This part joins the claw of a perching robot to its leg. The datum is midway between the claw's two jaw pivots, which stand 25 mm above and below it. The leg is a tube of 15 mm outside and 13 mm inside, coming from behind and ending 18 mm behind the datum. Two side plates, 24.1 mm apart inside, carry the jaws; they have 3.2 mm holes 23.5 mm behind the datum, 10.3 mm above and below. When a jaw is open, its horn's flat edge must come to rest 14.6 mm above or below the tube's axis, between 12 and 37 mm behind the datum, and presses with about 10 N. In a landing the branch drives the part back onto the tube with 150 N. The tube must come out again for repair. Five a year.

One block can be socket, spacer and jaw stop together. Its width of 24.1 mm sets the plates' distance, and its height of 29.2 mm puts top and bottom just where the open horns must rest, so no stop pins are needed.

The tube enters 12 mm deep and meets a 4 mm floor with a 12 mm hole in it. Its whole end rests on that ledge: 150 N on 44 mm² is 3.4 MPa, so the landing never depends on friction.

To hold the tube against pulling and turning, a 1.2 mm slit splits the block into left and right halves as far as the floor. The two M3 screws through the side plates draw the halves together round the tube. Slackening them frees it. The screws' 3.3 mm holes pass the socket with 1.15 mm of wall.

Sintered PA12 is tough enough for the knocks and springy enough for the slit.

CAD program (CadQuery, mm):

```python
"""Tube holder. A socket for the leg tube, slit as far as its floor; the open jaws' horns lie on its top and bottom.

The origin is the datum midway between the jaw pivots; x points forward, y up and z to the right.
"""

import cadquery as cq

PLATE = 1.5
PRINT_PLAY = 0.3  # on the diameter or width of a printed seat, bonded or loose
M3_PRINTED = 3 + PRINT_PLAY
PLAY = 0.05  # running clearance
SLIT = 1.2  # of a one-piece clamp
INSIDE = 10  # inner faces of each jaw's two plates from the middle
TUBE_D = 15
TUBE_BORE = 13
JAW_HALF = INSIDE
JAW_WASHER = 0.5
HOLDER_X, HOLDER_TOP, HOLDER_SCREW, TUBE_END = (-30, -14), 14.6, (-23.5, 10.3), -18

CLAW_IN = JAW_HALF + PLATE + JAW_WASHER + PLAY  # the claw plates' inner faces

screws = [HOLDER_SCREW, (HOLDER_SCREW[0], -HOLDER_SCREW[1])]
holder = (
    cq.Workplane("XY", origin=(0, 0, -CLAW_IN))
    .moveTo(sum(HOLDER_X) / 2, 0)
    .rect(HOLDER_X[1] - HOLDER_X[0], 2 * HOLDER_TOP)
    .extrude(2 * CLAW_IN)
    .edges("|Z")
    .fillet(1)
    .pushPoints(screws)
    .circle(M3_PRINTED / 2)
    .cutBlind(2 * CLAW_IN)
)

floor = cq.Workplane("YZ", origin=(TUBE_END, 0, 0))
socket = floor.circle(TUBE_D / 2).extrude(-30)
bore = floor.circle(TUBE_BORE / 2 - 0.5).extrude(15, both=True)
slit = floor.rect(3 * HOLDER_TOP, SLIT).extrude(-30)

result = holder.cut(socket).cut(bore).cut(slit)
```
